- Drives both half-shafts of a pool cleaner from one gear.
- Datum: the inner face of the teeth, with distances outward.
- Driven by a 26-tooth gear, module 1.25, 25 degrees, from 0 to 7.2 mm, on an axis 31.25 mm away.
- The short shaft comes from outside and carries this gear. Its hexagon, 8.4 mm across flats, ends at 1.2 mm; its 10 mm shoulder stands at 7.2 mm.
- The long shaft comes from inside. Its crowned hexagon, also 8.4 mm, rocks by 2.6 degrees about a point at -6.4 mm, slides a little, and reaches to -2 mm.
- During assembly the gear rests in a half-round seat, 15 mm across, from -2.3 to -0.3 mm.
- Torque: 0.32 N m in use, shared by the two shafts; 1.14 N m, all on one shaft, in a jam. Speed: 125 rpm.
- Wet, gritty, no grease.
- 20,000 a year.

The two shafts ask for different fits, so the gear gets two sockets, back to back, with 2.4 mm of solid between them.

The outer one is 8.34 mm across flats and 6 mm deep, a press on the short shaft, which then carries the gear. The inner one is 8.6 mm at its floor and 8.8 mm further out, with a flared mouth, so the crowned hexagon can rock and slide. It sits in a hub 11 mm long and about 14 mm across, which also rests in the assembly seat with some 0.3 mm of room all round.

The centre distance gives 24 teeth. In a jam they carry 1.14 N m / 15 mm = 76 N. Over 7.2 mm, with a form factor of 0.34, that is about 25 MPa, well within acetal.

It is moulded in one shot. Core and cavity each form one socket, and the rim and web are cored to 2.2 and 2.4 mm.

CAD program (CadQuery, mm):

```python
"""Coupler gear."""

from math import acos, atan2, cos, degrees, pi, radians, sin, sqrt, tan
import cadquery as cq

PRESSURE_ANGLE = radians(25)
DRIVE_M = 1.25
SECOND_W = 7.2
COUPLER_TEETH = 24
HEX_AF = 8.4
COUPLER_HUB_R, COUPLER_FLOOR, SOCKET_L = 7, 1.2, 11


def turned(points):
    """An outline of (r, z), revolved about z."""
    return cq.Workplane("XZ").polyline(points).close().revolve(360, (0, 0), (0, 1))


def polar(r, angle):
    return r * cos(radians(angle)), r * sin(radians(angle))


def hexagon(af0, z0, af1, z1):
    """A hexagon narrowing from af0 across flats at z0 to af1 at z1, with two corners on x."""
    plane = cq.Plane(origin=(0, 0, z0), xDir=(1, 0, 0), normal=(0, 0, z1 - z0))
    length = abs(z1 - z0)
    taper = degrees(atan2((af0 - af1) / 2, length))
    return cq.Workplane(plane).polygon(6, 2 * af0 / sqrt(3)).extrude(length, taper=taper)


def toothed(module, teeth, width, thin=0.1, turn=0, tip=1, root=1.25):
    """Involute teeth, each thinned by so many modules for backlash. The first lies on x, or turn pitches further."""
    pitch = module * teeth / 2
    base, low, high = pitch * cos(PRESSURE_ANGLE), pitch - root * module, pitch + tip * module

    def half(r):
        angle = acos(min(base / r, 1))
        return degrees((pi / 2 - thin) / teeth + tan(PRESSURE_ANGLE) - PRESSURE_ANGLE - tan(angle) + angle)

    radii = [low, pitch, high]
    wire = cq.Workplane("XY")
    for k in range(teeth):
        middle = 360 * (k + turn) / teeth
        rising = [polar(r, middle - half(r)) for r in radii]
        falling = [polar(r, middle + half(r)) for r in radii[::-1]]
        wire = wire.moveTo(*rising[0]) if k == 0 else wire.lineTo(*rising[0])
        wire = wire.threePointArc(*rising[1:]).lineTo(*falling[0]).threePointArc(*falling[1:])
    return wire.close().extrude(width)


def hollow(inner, outer, face, floor):
    """A ring cored from a gear's face down to its web."""
    return turned([(inner, face), (outer, face), (outer - 0.1, floor), (inner + 0.1, floor)])


def rim_under(teeth):
    return DRIVE_M * (teeth / 2 - 1.25) - 2.2


hub = turned([(0, 0), (COUPLER_HUB_R + 0.2, 0), (COUPLER_HUB_R, -SOCKET_L), (0, -SOCKET_L)])

result = (
    toothed(DRIVE_M, COUPLER_TEETH, SECOND_W, turn=0.5)
    .cut(hollow(COUPLER_HUB_R + 0.2, rim_under(COUPLER_TEETH), SECOND_W, 2.4))
    .union(hub)
    # A tight socket for the short shaft, a loose one for the long shaft's ball end
    .cut(hexagon(HEX_AF - 0.06, SECOND_W, HEX_AF - 0.06, COUPLER_FLOOR))
    .cut(hexagon(HEX_AF + 0.6, SECOND_W, HEX_AF - 0.06, SECOND_W - 0.4))
    .cut(hexagon(HEX_AF + 1.4, -SOCKET_L, HEX_AF + 0.4, 0.6 - SOCKET_L))
    .cut(hexagon(HEX_AF + 0.4, 0.6 - SOCKET_L, HEX_AF + 0.2, -COUPLER_FLOOR))
)
```
